Side wall of a lane in which a cart's conveyor arm slides; 24 a year, wet surroundings. From the lane's middle (x) and underside (z):

- Lane floor: 2,072 mm long, 8 mm thick, against the wall's foot.
- Arm rollers at x ±600 and ±960, z 195.75: two M10 bolts each, 60 mm apart, 3.6 kN. Welded bulkheads brace the wall beside them.
- Cylinder feet, on one of a cart's two walls: M10 at x -75 ±20 and -430 ±20, z 203.
- Buffer bars: M12 at x ±750, z 125. The 50 mm buffers go in sideways once the arm is in place.
- Switch heads pass through at x -270 and 515: 32 mm wide, z 115 to 143. The one at -270 slides 25 mm sideways when fitted.
- Distributor box: M5 at x -25 and 105, z 65.
- On the other wall, the 30 mm runners of two stops roll along the top at z 235. Each leaves at its own end, drops 18 mm, and must climb back.
- Frame skirts stand at x ±1,042.

The wall is a rail, a bracket and a cover in one, and all of that can be cut from a flat plate. I use 5 mm S235, laser-cut, with the two M5 holes tapped in a jig, then welded into the lane and hot-dip galvanised. The threads are cleared of zinc afterwards. The bulkheads keep so thin a wall upright at the rollers.

It is 2,072 mm long, like the floor, which leaves 6 mm to each skirt. The top edge is the runners' track. Over its last 70 mm it falls by 22 mm. That is lower than the dropped runner, so the runner meets a slope on its way back, not a corner.

A 60 mm hole at x ±832, beside each buffer's place, lets the 50 mm buffer in. Two windows of 190 x 52 mm with 20 mm corners pass the switch heads and leave room for that slide. Roller and cylinder bolts get 11 mm holes, buffer bolts 13.5 mm. Both walls have every hole, so there is one drawing.

The model, in build123d:

```python
"""Window wall. The lane's underside lies at z 500 here, so each z is 500 more than in the brief."""

from build123d import *

HALF_WIDTH = 1050
PLATE = 6
SHEET = 2
SKIRT_X = HALF_WIDTH - SHEET - PLATE
TRACK = (65, 30, 6)
ROLLER_D = 52.5
ROLLER_BOLT_X = 30
LANE_END = SKIRT_X - 6
LANE_T = 5
LANE_LOW = 500
LANE_TOP = 735
LANE_ROLLER_X, LANE_HOLE = (-960, -600, 600, 960), (832, 607, 60)
LANE_RAMP = (70, 22)  # length and drop of the wall's ends, which raise the stops' runners
BUFFER_X = 750
BUFFER_Z = 625
SWITCH_X = (-270, 515)
SWITCH_Z = 600
DISTRIBUTOR_PITCH = 130
LANE_DISTRIBUTOR = (40, 565)
TRACK_Z = 695.5
CYLINDER_FEET = (-75, -430)
FOOT_BOLT_X = 20
FOOT_BOLT_Z = 703
WAYS = {"+x": (1, 0, 0), "-x": (-1, 0, 0), "+y": (0, 1, 0), "-y": (0, -1, 0), "+z": (0, 0, 1), "-z": (0, 0, -1)}
CUT = Mode.SUBTRACT
CLEARANCE = {3: 3.4, 4: 4.5, 5: 5.5, 6: 6.6, 8: 9, 10: 11, 12: 13.5, 14: 15.5, 16: 17.5}


def across(axis, at):
    return {"x": Plane.YZ.offset(at), "y": Plane.XZ.offset(-at), "z": Plane.XY.offset(at)}[axis]


def rect(u0, u1, v0, v1, r=0):
    return [(u0, v0, r), (u1, v0, r), (u1, v1, r), (u0, v1, r)]


def symmetric(half):
    """An outline from its right half."""
    return [*half, *[(-u, *rest) for u, *rest in reversed(half)]]


def slab(axis, start, end, outline, mode=Mode.ADD):
    with BuildSketch(across(axis, start)) as sketch:
        Polygon(*[corner[:2] for corner in outline], align=None)
        for u, v, *r in outline:
            if r and r[0]:
                fillet(sketch.vertices().sort_by_distance((u, v, 0))[0], r[0])
    extrude(sketch.sketch, end - start, dir=WAYS["+" + axis], mode=mode)


def rounds(axis, start, end, d, spots=((0, 0),), mode=Mode.ADD):
    with BuildSketch(across(axis, start)) as sketch:
        with Locations(*spots):
            Circle(d / 2)
    extrude(sketch.sketch, end - start, dir=WAYS["+" + axis], mode=mode)


def holes(axis, start, end, d, spots=((0, 0),)):
    rounds(axis, start, end, d, spots, CUT)


def pairs(x, v):
    return [(-x, v), (x, v)]


LANE_ROLLER_Z = TRACK_Z + TRACK[0] / 2 - TRACK[2] - ROLLER_D / 2
with_windows = True

x, z, d = LANE_HOLE
with BuildPart() as wall:
    slab("y", 0, LANE_T, symmetric([(LANE_END, LANE_LOW), (LANE_END, LANE_TOP - LANE_RAMP[1], 4), (LANE_END - LANE_RAMP[0], LANE_TOP, 40)]))
    holes("y", 0, LANE_T, CLEARANCE[10], [(u + s * ROLLER_BOLT_X, LANE_ROLLER_Z) for u in LANE_ROLLER_X for s in (-1, 1)])
    holes("y", 0, LANE_T, CLEARANCE[10], [(u + s * FOOT_BOLT_X, FOOT_BOLT_Z) for u in CYLINDER_FEET for s in (-1, 1)])
    holes("y", 0, LANE_T, CLEARANCE[12], pairs(BUFFER_X, BUFFER_Z))
    if with_windows:
        for u in SWITCH_X:
            slab("y", 0, LANE_T, rect(u - 100, u + 90, SWITCH_Z + 12, SWITCH_Z + 64, 20), CUT)
        holes("y", 0, LANE_T, d, pairs(x, z))
        holes("y", 0, LANE_T, 5, [(LANE_DISTRIBUTOR[0] + s * DISTRIBUTOR_PITCH / 2, LANE_DISTRIBUTOR[1]) for s in (-1, 1)])

result = wall.part
```
